The first moving housing of a hollow painting wrist links two axes that cross at 50°. Measure from the crossing.

On the first axis, behind the crossing: a bearing 150 × 166 × 8 from 72 to 64 mm, whose inner ring this housing carries. A gear bolts on at 72 mm and drives the housing with up to 365 N m; it has twelve M4 holes on a 139 mm circle, through a flange 8 mm thick. The flange clamps the bearing's inner ring, and a 128 mm spigot that reaches in to 57 mm centres the gear in the housing. A fixed, turned aluminium collar with a 160.4 mm mouth surrounds the housing from 64 to 52 mm, and a lip seal with a 3.6 mm groove must run in it.

On the second axis, ahead: a bearing 120 × 136 × 8 from 39 to 47 mm. A ring nut, M148 × 1.5, clamps its outer ring.

Bevel rings 125.6 mm across turn inside, one on each axis with its rim from 39 to 27 mm from the crossing, in grease that must be topped up. Outside, stay within 175 mm. The booth is wet with paint and solvent. Quantity: 300 a year.

A bent tube with a precise seat at each end is a casting: A356, sand-cast round one core, parted through both axes. Each end is then turned in its own jaws.

The tube is 160 mm outside and 130 mm inside, which clears the bevel rings by 2.2 mm at the sides of the bend and by 1.7 mm at its outside. Its centre line bends on an 86 mm radius, little more than the tube's own 80 mm, so the wrist stays short.

Twelve M4 screws must hold 365 N m by friction. The housing's face stops 0.1 mm short of the gear, so the grip is at the bearing's inner ring, 76.7 mm out. Each needs 365 / (12 × 0.0767) / 0.12 = 3.3 kN of clamp, and class 10.9 gives about 6 kN. They grip 8 mm of thread, twice their diameter, because the casting is soft.

The seal sits in a groove of the housing and rubs on the collar's mouth, so the wear falls on a simple turned ring and not on the casting. The front end has the nut's thread outside and a 136 mm bearing seat inside, with a 3 mm shoulder. An M10 hole through the 15 mm wall lets grease in. Zero marks are drilled near both ends.

The model, in FreeCAD:

```python
"""Wrist bend. The axes cross at the origin. The first, axis 4 of the robot, is z, with the gear's end at -z; the second, axis 5, leans from +z towards -y."""

import math
import FreeCAD as App
import Part
from FreeCAD import Vector


def sin(degrees):
    return math.sin(math.radians(degrees))


def cos(degrees):
    return math.cos(math.radians(degrees))


def tan(degrees):
    return math.tan(math.radians(degrees))


WRIST_BEND = 50
MARK_D, MARK_DEPTH = 3, 1  # the marks that line up across a joint at its zero
HOUSING_R = 80
BEND_ROOM_R = 65
A4_PILOT_R = 64
LIP_GROOVE = (3.6, 2.05)
COLLAR_Z = (-145, -52)
KNEE = 40  # half length of the first housing's bend
A4_BEARING, A4_BEARING_Z = (150, 166, 8), -72
A5_BEARING, A5_BEARING_Z = (120, 136, 8), 39
RACE = 3.4  # width of a shoulder that bears on one ring only
A5_THREAD = (148, 1.5, 38, 44.5)
WORLD = App.Placement()
UP = Vector(0, 0, 1)
LEFT = Vector(1, 0, 0)
RIGHT = Vector(-1, 0, 0)


def polar(radius, count, z=0, start=0):
    return [Vector(radius * cos(start + k * 360 / count), radius * sin(start + k * 360 / count), z) for k in range(count)]


def rod(d, z0, z1, at=WORLD):
    return Part.makeCylinder(d / 2, z1 - z0, Vector(0, 0, z0)).transformed(at.toMatrix())


def broken(profile, size=0.5):
    """A lathe profile (r, z) with its outside corners chamfered; a third number gives a corner its own chamfer."""
    area = sum(a[0] * b[1] - b[0] * a[1] for a, b in zip(profile, profile[1:] + profile[:1]))
    points = []
    for before, here, after in zip(profile[-1:] + profile[:-1], profile, profile[1:] + profile[:1]):
        corner = Vector(here[0], here[1], 0)
        back = Vector(before[0], before[1], 0) - corner
        on = Vector(after[0], after[1], 0) - corner
        square = abs(back.dot(on)) < 0.05 * back.Length * on.Length and on.cross(back).z * area > 0
        if len(here) > 2:
            cut = here[2]
        else:
            cut = size if square and here[0] > 0 and min(back.Length, on.Length) >= 1.9 else 0
        if cut:
            for way in (back, on):
                p = corner + way * (cut / way.Length)
                points.append((p.x, p.y))
        else:
            points.append((here[0], here[1]))
    return points


def section(profile, size=0.5):
    """The half section of a turned piece, on the XZ plane."""
    points = [Vector(r, 0, z) for r, z in broken(profile, size)]
    return Part.Face(Part.makePolygon(points + points[:1]))


def turned(profile, size=0):
    return section(profile, size).revolve(Vector(0, 0, 0), UP, 360)


def bend(radius, half, angle):
    """A round bend from z = -half on the Z axis, turning towards -y."""
    circle = Part.Circle(Vector(0, 0, -half), UP, radius).toShape()
    return Part.Face(Part.Wire(circle)).revolve(Vector(0, -half / tan(angle / 2), -half), LEFT, angle)


PITCHES = {4: 0.7, 10: 1.5}
TAP_DRILLS = {4: 3.3, 10: 8.5}


def hole(at, along, rim, lead=1.5):
    """The tool for a hole: rim gives its radii and depths, the last one ending in a drill's tip."""
    r, end = rim[-1]
    tool = turned([(0, -lead), (rim[0][0], -lead), *rim, (0, end + r * tan(31))])
    return tool.transformed(App.Placement(at, App.Rotation(UP, along)).toMatrix())


def tapped(at, along, size, thread):
    r = TAP_DRILLS[size] / 2
    return hole(at, along, [(size / 2, thread), (r, thread), (r, thread + 2 * PITCHES[size])])


def mark(at, along):
    return hole(at, along, [(MARK_D / 2, MARK_DEPTH)])


def seal_groove(land, z, size=LIP_GROOVE):
    """Corners of a seal's groove in a land, going up."""
    low, high, floor = z - size[0] / 2, z + size[0] / 2, land - size[1]
    return [(land, low, 0), (floor, low), (floor, high), (land, high, 0)]


def thread_start(thread, relief=2.5):
    """Corners of the relief before an outside thread, going up."""
    d, pitch, start, _ = thread
    return [(d / 2 - 0.8 * pitch, start - relief), (d / 2 - 0.8 * pitch, start), (d / 2, start, 0)]


A4_END = A4_BEARING_Z + A4_BEARING[2]
A5_END = A5_BEARING_Z + A5_BEARING[2]
A4_SEAL_Z = A4_END + 5
MARK_ANGLE = 20  # the wrist's zero marks


def rim_mark(frame, radius, z):
    turn = frame * App.Placement(Vector(0, 0, 0), App.Rotation(UP, MARK_ANGLE))
    return mark(turn.multVec(Vector(radius, 0, z)), turn.Rotation.multVec(RIGHT))


def threaded_mouth(thread, bearing, z, room):
    """A housing's end: an outside thread for the ring nut round the seat of a bearing at z."""
    end = z + bearing[2] - 0.2
    return [(room, thread[2] - 2.5), *thread_start(thread), (thread[0] / 2, end, 1), (bearing[1] / 2, end), (bearing[1] / 2, z), (room, z, 0)]


TILT = App.Placement(Vector(0, 0, 0), App.Rotation(LEFT, WRIST_BEND))
A5_SHOULDER = A5_THREAD[2] - 2.5
BEND_START = COLLAR_Z[1] + 2
BEND_HEEL = [
    (A4_PILOT_R, A4_BEARING_Z + 0.1),
    (A4_BEARING[0] / 2, A4_BEARING_Z + 0.1),
    (A4_BEARING[0] / 2, A4_END),
    (A4_BEARING[0] / 2 + RACE, A4_END),
    (A4_BEARING[0] / 2 + RACE, A4_END + 1),
    (HOUSING_R, A4_END + 1),
    *seal_groove(HOUSING_R, A4_SEAL_Z),
    (HOUSING_R, BEND_START),
    (BEND_ROOM_R, BEND_START),
    (BEND_ROOM_R, A4_END + 6),
    (A4_PILOT_R, A4_END + 6, 0),
]
GREASE_WAY = Vector(-HOUSING_R, 0, -KNEE - 2)
BEND_HOLES = [
    *[tapped(at, UP, 4, 10) for at in polar(69.5, 12, A4_BEARING_Z, 15)],
    Part.makeCylinder(10 / 2, HOUSING_R - BEND_ROOM_R + 3, GREASE_WAY - LEFT * 1.5, LEFT),
    rim_mark(WORLD, HOUSING_R, COLLAR_Z[1] + 6),
    rim_mark(TILT, HOUSING_R, A5_SHOULDER - 4),
]


def bent_tube(radius, start, end):
    """A round tube's bend at the crossing, from z = start on axis 4 to z = end on axis 5."""
    tube = rod(2 * radius, start, -KNEE).multiFuse([bend(radius, KNEE, WRIST_BEND), rod(2 * radius, KNEE, KNEE + 40, TILT)])
    return tube.cut(rod(400, end, 200, TILT))


heel = turned(BEND_HEEL, 0.5)
mouth = turned(threaded_mouth(A5_THREAD, A5_BEARING, A5_BEARING_Z, BEND_ROOM_R - 3), 0.5).transformed(TILT.toMatrix())

housing = bent_tube(HOUSING_R, BEND_START, A5_SHOULDER)
housing = housing.multiFuse([heel, mouth]).removeSplitter()
housing = housing.cut(bent_tube(BEND_ROOM_R, BEND_START, A5_END))
housing = housing.cut(BEND_HOLES).removeSplitter()

result = housing
Part.show(result)
```
